The rear wheels of a small shuttle do not steer, but each has a tie rod that holds its toe. Design the fixed anchor for the inner ends of both rods; 20 a year. It bolts to an upright subframe face by two M12 bolts, 70 mm either side of the centreline. Each rod's ball stud seats in a pressed-in steel sleeve, 24 mm outside with a 28 mm rim on top. The sleeves stand upright, 208 mm either side of the centreline and 30 mm out from the subframe face, with their rims' seat 34 mm below the bolts. The ball's centre lies 26 mm above that seat. The sleeve ends 15.5 mm below the seat and the stud's nut bears 16 mm below it; under a thinner flange, a separate spacer ring round the sleeve makes up the difference. Hard braking (2,750 N at a 70 mm offset, over a 101 mm lever) loads each rod with 1.9 kN, mainly along the bar. Road spray reaches it.

One face has to be upright for the bolts and one level for the sleeves, which is an angle section. A 60 × 70 × 10 angle in 6061-T6 gives both without welding or folding. That is no stock size, so the legs of an 80 × 80 × 10 angle are sawn down to it; the bar is then cut to 472 mm and drilled in a jig.

The level flange is 60 wide, which puts the 24 mm sleeve holes in its middle, with 18 mm of metal on each side. They are reamed for the press fit. The flange is 10 thick, so the spacer ring under it is 6. The bar runs 28 mm past each hole's centre. The upright leg has two 12.5 mm holes, 44 above the flange's underside.

The ball stands 31 mm above the flange's mid-plane, so 1.9 kN tilts the seat with 59 N m. Even if the flange alone took that, the 36 mm left beside the hole would bear 59,000 / 600 = 98 MPa; the upright leg stiffens it further. Anodising guards it against spray.

CAD program (CadQuery, mm):

```python
"""Toe bar. y = 0 is its face on the subframe, z = 0 the underside of its level flange."""

import cadquery as cq

KINGPIN_X = 480
PLATE, PLATE_GAP = 10, 110  # subframe plates, and their distance from the axle
ARM = 260
LUG = 16
STEER_INSET = 12
SLEEVE_SEAT = 24
RACK_OFFSET = 150
RACK_BOLTS = (70, 42)
RACK_HALF = KINGPIN_X - STEER_INSET - ARM

RACK_BACK = PLATE_GAP + PLATE - RACK_OFFSET  # the subframe's face, measured from the sleeves' centres
TOE_BAR, TOE_HALF = (60, 70, 10), RACK_HALF + 28  # an angle: the rear tie rods end on it

wide, high, wall = TOE_BAR
bar = (
    cq.Workplane("YZ")
    .polyline([(0, 0), (wide, 0), (wide, wall), (wall, wall), (wall, high), (0, high)])
    .close()
    .extrude(TOE_HALF, both=True)
)

sleeve_seats = (
    cq.Workplane("XY")
    .pushPoints([(side * RACK_HALF, -RACK_BACK) for side in (-1, 1)])
    .circle(SLEEVE_SEAT / 2)
    .extrude(wall)
)
rack_holes = (
    cq.Workplane("XZ")
    .pushPoints([(side * RACK_BOLTS[0], RACK_BOLTS[1] + wall - LUG / 2) for side in (-1, 1)])
    .circle(12.5 / 2)
    .extrude(-wall)
)

result = bar.cut(sleeve_seats).cut(rack_holes)
```
